- Joint between an arm and a link of a window operator, out in the rain.
- Datum: the joint's axis, z 0 on the arm's face that meets the link.
- Arm: 3 mm steel, with a 4.5 mm hole countersunk to 6 mm on the far face, which must stay flush.
- Stacked on the arm: a shim, 6 × 12 × 0.5 mm, then the link, 2.5 mm thick with a 6 mm hole, then a wave washer, 6.4 × 12 mm, of 0.5 mm stock. The washer must stay sprung to stop rattle.
- The link turns through part of a circle at each opening.
- Side load from the link: 350 N in use, 0.9 kN at full hand force.
- Two joints in each operator: 200,000 a year.

Rain rules out bare or thinly plated steel on a rubbing joint, so the rivet is stainless 304, cold-headed and passivated.

Its shoulder is 5.85 mm across, which gives the link 0.15 mm of play, and 3.7 mm long. Shim and link use 3 mm of that. The wave washer gets the other 0.7 mm, more than its 0.5 mm stock, so it is pressed but not flattened.

At 0.9 kN the link bears on the shoulder with 0.9 kN / (5.85 × 2.5) = 62 MPa. The load acts 1.75 mm above the arm and bends the 4.5 mm tail with about 175 MPa.

The tail is set into the countersink and ends flush. The head is 9.5 mm across and 1.5 mm high, enough to cover the inner part of the washer.

The model, in FreeCAD:

```python
"""Elbow rivet."""

import math

import FreeCAD as App
import Part
from FreeCAD import Vector

ARM_T, LINK_T = 3, 2.5
SHIM_T, PIVOT_PLAY = 0.5, 0.15  # paint and the quench take up to 0.1 of the play
ELBOW_FLOAT = 0.7
ELBOW = (6, 4.5, 6)
ELBOW_HEAD_D = 9.5
ELBOW_HEAD_H = 1.5


def outline(corners):
    points = [Vector(x, 0, z) for x, z, radius in corners]
    edges = []
    start = points[-1]  # the last corner is always sharp
    for i, (x, z, radius) in enumerate(corners):
        point, end = points[i], points[i]
        if radius:
            back = (points[i - 1] - point).normalize()
            ahead = (points[i + 1] - point).normalize()
            half = back.getAngle(ahead) / 2
            reach = radius / math.tan(half)
            middle = point + (back + ahead).normalize() * (radius / math.sin(half) - radius)
            point, end = point + back * reach, point + ahead * reach
        edges.append(Part.LineSegment(start, point).toShape())
        if radius:
            edges.append(Part.Arc(point, middle, end).toShape())
        start = end
    return Part.Face(Part.Wire(edges))


def turned(profile):
    """A round piece from its (radius, z, fillet) corners."""
    return outline(profile).revolve(Vector(0, 0, 0), Vector(0, 0, 1), 360)


def rivet_profile(rivet, held, free, head, peened=True):
    """A shoulder rivet that stands on z = 0, with its tail in a strip held thick, and room for a shim and free more under its head."""
    shoulder, tail, sink = (rivet[0] - PIVOT_PLAY) / 2, rivet[1] / 2, rivet[2] / 2
    cone, under = sink - tail, SHIM_T + free
    if peened:
        end = [(0, -held, 0), (sink, -held, 0), (tail, cone - held, 0)]
    else:
        tail, volume = tail - 0.05, tail**2 * (held - cone) + cone * (sink**2 + sink * tail + tail**2) / 3
        end = [(0, -volume / tail**2, 0), (tail, -volume / tail**2, 0.3)]
    return end + [(tail, 0, 0), (shoulder, 0, 0), (shoulder, under, 0)] + [(r, under + z, edge) for r, z, edge in head]


peened = True

r = ELBOW_HEAD_D / 2
head = [(r, 0, 0.2), (r, 0.9, 0.5), (r - 0.7, ELBOW_HEAD_H, 1), (0, ELBOW_HEAD_H, 0)]

result = turned(rivet_profile(ELBOW, ARM_T, LINK_T + ELBOW_FLOAT, head, peened))
Part.show(result)
```
